Each side of our drone carries a battery pack, hung outside the frame. Design the bracket; it must suit both sides. Datum: the frame plate's underside, Z up, X from the aircraft's centre line, Y from the pack's middle.

The pack is 49 mm wide, 165 mm long and 48 mm high, and weighs 0.7 kg. Its inner face is at X 157 and its underside at Z −58. Grip pads 1.5 mm thick go under it and behind it. Two straps, 20 mm wide and 1.2 mm thick, go round pack and bracket at Y ±25.

Fixing is by two M3 screws from below, at X 143, Y ±32.5. At full thrust the pack weighs 1.9 times its normal weight. Crews change packs by hand in the field. 800 a year, and weight counts.

A strip bent to a Z does it: a flange under the frame, a web down beside it and a shelf under the pack. I cut it by laser from 1.5 mm 5052, which bends well, and fold it twice. It is symmetrical about its middle, so one part serves both sides.

The pack pulls with 0.7 × 9.81 × 1.9 = 13 N. Windows lighten the web and the shelf. The web is weakest across its three windows, where 40 mm of metal is left: 13 N × 27 mm over 15 mm³ is 23 MPa, which is low for this alloy.

The tray is 130 mm long, shorter than the pack, because the straps are only 50 mm apart. Two slots near the top of the web, 23.5 x 2.5 mm, let the straps pass just above the pack. The shelf's outer corners are rounded to 5 mm, as hands reach there.

CAD program (OpenSCAD, mm):

```openscad
// Battery tray.

$fn = 96;
eps = 0.01;

M3_CLEAR = 3.4;
FRAME_Z = 359;
STANDOFF_X = 143;
STANDOFF_Y = [-100, -35, 35, 100];
PACK = [49, 165, 48];
PACK_X = 157;
PACK_Z = 301;
PACK_PAD = 1.5;
PACK_Y = (STANDOFF_Y[0] + STANDOFF_Y[1]) / 2;
TRAY = 1.5;
TRAY_LENGTH = 130;
TRAY_FLANGE_X = 135;
TRAY_R = 5;
STRAP = 1.2;
STRAP_WIDTH = 20;
STRAP_Y = 25;

web = PACK_X - PACK_PAD;             // outer face of the web
shelf = PACK_Z - PACK_PAD - FRAME_Z; // top of the shelf
shelf_end = PACK_X + PACK[0];

function arc(centre, r, from, to, steps = $fn / 4) =
    [for (i = [0:steps])
        let (a = from + (to - from) * i / steps)
        centre + r * [cos(a), sin(a)]];

module rounded_rectangle(size, r) {
    offset(r) square([size[0] - 2 * r, size[1] - 2 * r], center = true);
}

// Flange under the lower plate, web and shelf; X and Z are the frame's, from its underside.
// The bends have inside radii of one thickness.
module tray_section() {
    upper = [web - 2 * TRAY, -2 * TRAY];
    lower = [web + TRAY, shelf + TRAY];
    polygon(concat(
        [[TRAY_FLANGE_X, 0]],
        arc(upper, 2 * TRAY, 90, 0),
        arc(lower, TRAY, 180, 270),
        [[shelf_end + eps, shelf], [shelf_end + eps, shelf - TRAY]],
        arc(lower, 2 * TRAY, 270, 180),
        arc(upper, TRAY, 0, 90),
        [[TRAY_FLANGE_X, -TRAY]]
    ));
}

// The tray from above, with the shelf's rounded corners; it runs past the flange's edge.
module tray_outline() {
    start = TRAY_FLANGE_X - 2 * TRAY_R;
    translate([(start + shelf_end) / 2, 0])
        rounded_rectangle([shelf_end - start, TRAY_LENGTH], TRAY_R);
}

// The straps' slots and the windows in the web.
module web_openings() {
    for (s = [-1, 1])
        translate([s * STRAP_Y, PACK_Z + PACK[2] - FRAME_Z + STRAP / 2])
            rounded_rectangle([STRAP_WIDTH + 3.5, 2.5], 1);
    for (y = [-40, 0, 40])
        translate([y, PACK_Z + PACK[2] / 2 - FRAME_Z])
            rounded_rectangle([30, 26], 5);
}

// The windows in the shelf.
module shelf_openings() {
    for (y = [-40, 0, 40])
        translate([PACK_X + PACK[0] / 2 + 2, y])
            rounded_rectangle([26, 30], 5);
}

module tray() {
    difference() {
        intersection() {
            rotate([90, 0, 0])
                linear_extrude(TRAY_LENGTH + 2 * eps, center = true)
                    tray_section();
            translate([0, 0, shelf - 2 * TRAY])
                linear_extrude(-shelf + 3 * TRAY)
                    tray_outline();
        }

        translate([PACK_X - 3 * TRAY, 0, 0])
            rotate([90, 0, 90])
                linear_extrude(3 * TRAY)
                    web_openings();

        translate([0, 0, shelf - 3 * TRAY])
            linear_extrude(3 * TRAY + eps)
                shelf_openings();

        for (i = [0, 1])
            translate([STANDOFF_X, STANDOFF_Y[i] - PACK_Y, 0])
                cylinder(r = M3_CLEAR / 2, h = 10, center = true);
    }
}

tray();
```
